A hand lever locks each folding arm of a spraying drone against its stop. Coordinates: x along the arm from the stop face, y toward the hinge.
- It turns on a 6 mm pin at (-14, -43), in a frame lug 6.8 mm thick.
- It pulls on an 8 mm catch pin at (22, -43), which sticks out on both sides of a 6.8 mm lug on the arm. The lug ends at y -54, where it stops the shut lever.
- Pull at the catch: 740 N at full throttle. It must not shake open.
- It opens by 23 degrees, by gloved hand.
- A spring, 6.5 mm across, pushes at x -35 from the frame, with its outer end at y -54.
- An M8 x 1 safety plunger sits at (40, -44), square to the lever.
- An 8 mm inductive sensor, rated for 4 mm on any metal, faces the lever's tail from x -49.8, y -58.
- The arm's sleeve has a radius of 31 mm out to x 115.
- Outdoors, chemicals, 80,000 a year.

The shape is a long channel with a hook in it, needed in large numbers, so I die-cast it in A380. Two cheeks straddle both lugs and pull evenly on the catch pin's two ends. A 3.5 mm web joins them on the outside.

The hook's face is milled, because its angle decides whether the lock holds. It lies 2.5 degrees past centre, so pull on the arm keeps the lever shut.

The weakest section lies under the hook's slot, where 740 N act about 10 mm off its centre: 740 x 10.3 / 191 plus 740 / 132 is about 46 MPa. The slot's corner is rounded to 2.5 mm.

The handle ends 132 mm from the pivot. Behind the pivot, a small peg locates the spring. The tail's end slants: while the lever is shut, it is 2.3 to 3 mm from the sensor's face and covers less than half of it. The sensor's 4 mm hold for a target that covers the whole face, so it must be tried on this tail before the die is cut. The pivot is reamed to 6.1 mm, and the cheeks are tapped for the plunger.

The part in build123d (millimetres):

```python
"""Lock lever."""

from collections import namedtuple
from functools import cache
from math import atan2, copysign, radians, tan
from build123d import *

DRAFT, FINE_DRAFT, DRILL_POINT = 1, 0.6, 118
PITCH = {3: 0.5, 4: 0.7, 5: 0.8, 6: 1, 8: 1.25}
LOCK_PIVOT = (-14, -43)
LOCK_CATCH = (22, -43)
PIVOT_D = 6
CATCH_D = 8
PAST_CENTRE = 2.5
HOOK_FLOOR = -48
HOOK_R = 2.5
SAFETY_AT = (40, -44)
LEVER_Y, LEVER_WEB, LEVER_Z, LEVER_GAP, LEVER_TAIL, LEVER_TIP = -57.5, 3.5, 9.5, 3.6, -49.2, 118
SPRING_X = -35
CUT, KEEP = Mode.SUBTRACT, Mode.INTERSECT
Z = Vector(0, 0, 1)
SIDE_VIEW = Plane.XZ.location  # an outline in x and z; its depth runs toward -y
Drill = namedtuple("Drill", "at along d depth tap thread pitch ream sink", defaults=(0, 0, 0, 0, 0))


def facing(origin, z_dir, x_dir=None):
    return Plane(origin, x_dir=x_dir, z_dir=z_dir).location


def corners_of(length, width, x=0, y=0):
    return [(x + a * length / 2, y + b * width / 2) for a, b in ((-1, -1), (1, -1), (1, 1), (-1, 1))]


def oblong(length, width, r=0, x=0, y=0):
    return [(*corner, r) for corner in corners_of(length, width, x, y)]


def corner_turns(corners):
    """For each corner: the ways in and out, and the angle turned, positive where it is convex; then the outline's hand."""
    spots = [Vector(c[0], c[1]) for c in corners]
    hand = copysign(1, sum(a.cross(b).Z for a, b in zip(spots, spots[1:] + spots[:1])))
    ways = [(b - a).normalized() for a, b in zip(spots[-1:] + spots, spots + spots[:1])]
    return [(a, b, hand * atan2(a.cross(b).Z, a.dot(b)), hand) for a, b in zip(ways, ways[1:])]


def moved_in(corners, inset):
    moved = []
    for corner, (a, b, turn, hand) in zip(corners, corner_turns(corners)):
        tip = Vector(corner[0], corner[1]) + Z.cross(a + b) * (hand * inset / (1 + a.dot(b)))
        moved.append((tip.X, tip.Y, max(corner[2] - inset * copysign(1, turn), 0.3) if any(corner[2:]) else 0))
    return moved


def outline(corners, z=0, inset=0):
    """A closed wire through corners (x, y) or (x, y, radius), moved inward by inset."""
    arcs, edges = [], []
    for (x, y, r), (a, b, turn, _) in zip(moved_in(corners, inset), corner_turns(corners)):
        tip, reach = Vector(x, y, z), r * tan(abs(turn) / 2)
        arcs.append((tip - a * reach, a, tip + b * reach))
    for (start, tangent, end), after in zip(arcs, arcs[1:] + arcs[:1]):
        if start != end:
            edges.append(Edge.make_tangent_arc(start, tangent, end))
        edges.append(Edge.make_line(end, after[0]))
    return Wire(edges)


def prism(corners, z0, z1):
    return Solid.extrude(Face(outline(corners, z0)), Z * (z1 - z0))


def drafted(corners, z0, z1, inset=0, draft=DRAFT):
    """A prism that narrows from z0 toward z1."""
    return Solid.make_loft([outline(corners, z0, inset), outline(corners, z1, inset + abs(z1 - z0) * tan(radians(draft)))], True)


def parted(corners, z0, z1, parting=0, draft=DRAFT):
    """A prism that is widest at the parting line."""
    return Solid.make_loft([outline(corners, z, abs(z - parting) * tan(radians(draft))) for z in (z0, parting, z1)], True)


def turned(profile):
    """A profile of (radius, z) or (radius, z, corner radius), revolved about z."""
    return Solid.revolve(SIDE_VIEW * Face(outline(profile)), 360, Axis.Z)


def peg(d, z0, z1, x=0, y=0, draft=DRAFT):
    """A boss or core pin, d across at z0, that narrows toward z1."""
    return Pos(x, y) * turned([(0, z0), (d / 2, z0), (d / 2 - abs(z1 - z0) * tan(radians(draft)), z1), (0, z1)])


def rod(d, z0, z1, x=0, y=0):
    return Solid.make_cylinder(d / 2, abs(z1 - z0), Plane((x, y, min(z0, z1))))


def tapped(at, along, size, thread, pitch=0):
    lead = pitch or PITCH[size]
    return Drill(Vector(at), Vector(along), round(size - lead + 0.01, 1), thread + 3 * lead, size, thread, pitch)


def reamed(at, along, d, depth):
    return Drill(Vector(at), Vector(along), round(d - 0.2, 1), depth, ream=d)


def drill(holes):
    """Cuts drilled, reamed and tapped holes into the piece being built."""
    cutters = []
    for h in holes:
        r = (h.ream or h.d) / 2
        mouth = [(h.tap / 2, 0), (h.tap / 2, h.thread), (r, h.thread)] if h.tap else [(h.sink / 2, 0), (r, h.sink / 2 - r)] if h.sink else [(r, 0)]
        cutters.append(facing(h.at, h.along) * turned([(0, 0), *mouth, (r, h.depth), (0, h.depth + r / tan(radians(DRILL_POINT / 2)))]))
    add(cutters, mode=CUT)


def lever_room():
    """The channel between the lever's cheeks."""
    web = LEVER_Y + LEVER_WEB
    side = [(LEVER_TAIL - 5, web), (42, web), (92, web + 14), (LEVER_TIP + 5, web + 10), (LEVER_TIP + 5, -20), (LEVER_TAIL - 5, -20)]
    return prism(side, -20, 20) & (SIDE_VIEW * drafted(oblong(300, 2 * LEVER_GAP), -web + 1, 15, draft=-FINE_DRAFT))


@cache
def lever_casting():
    (x, y), r, edge = LOCK_CATCH, CATCH_D / 2, LOCK_PIVOT[1] + 8
    side = [(LEVER_TAIL, y - 3), (LEVER_TAIL + 2.5, LEVER_Y, 1), (42.5, LEVER_Y, 20), (92.5, LEVER_Y + 14, 20), (LEVER_TIP - 0.2, LEVER_Y + 10.5), (LEVER_TIP, y - 3), (LEVER_TIP - 1, y + 3, 2), (92, edge),
            (x + r - 0.65, edge, 2), (x + r - 0.85, HOOK_FLOOR, HOOK_R), (x - r - 3, HOOK_FLOOR, 2), (x - r - 4, edge, 2), (LOCK_PIVOT[0] - 3, edge, 7)]
    with BuildPart() as lever:
        with BuildSketch():
            add(Face(outline(side)))
        extrude(amount=LEVER_Z, both=True)
        add(SIDE_VIEW * parted(oblong(300, 2 * LEVER_Z - 0.2), 20, 70, 3 - y, 1.5), mode=KEEP)
        add(lever_room(), mode=CUT)
        add(SIDE_VIEW * peg(4.4, -LEVER_Y - 1, -LEVER_Y - LEVER_WEB - 3, SPRING_X, draft=8))  # locates the spring
    return lever.part


def hook_in():
    """On the catch pin's axis; x is square to the hook's face, which has passed dead centre when the lever is shut."""
    return Pos(*LOCK_CATCH) * Rot(0, 0, PAST_CENTRE)


def lever_holes():
    return [reamed((*LOCK_PIVOT, LEVER_Z), -Z, PIVOT_D + 0.1, 2 * LEVER_Z + 3), tapped((*SAFETY_AT, LEVER_Z), -Z, 8, 2 * LEVER_Z + 2.5, 1)]


@cache
def make_lock_lever():
    with BuildPart() as lever:
        add(lever_casting())
        low = HOOK_FLOOR - LOCK_CATCH[1]
        add(hook_in() * prism([(CATCH_D / 2, 12), (CATCH_D / 2 - 2 * HOOK_R, 12), (CATCH_D / 2 - 2 * HOOK_R, low + HOOK_R), (CATCH_D / 2, low + HOOK_R)], -LEVER_Z, LEVER_Z), mode=CUT)
        add(hook_in() * rod(2 * HOOK_R, -LEVER_Z, LEVER_Z, CATCH_D / 2 - HOOK_R, low + HOOK_R), mode=CUT)
        drill(lever_holes())
    return lever.part


result = make_lock_lever()
```
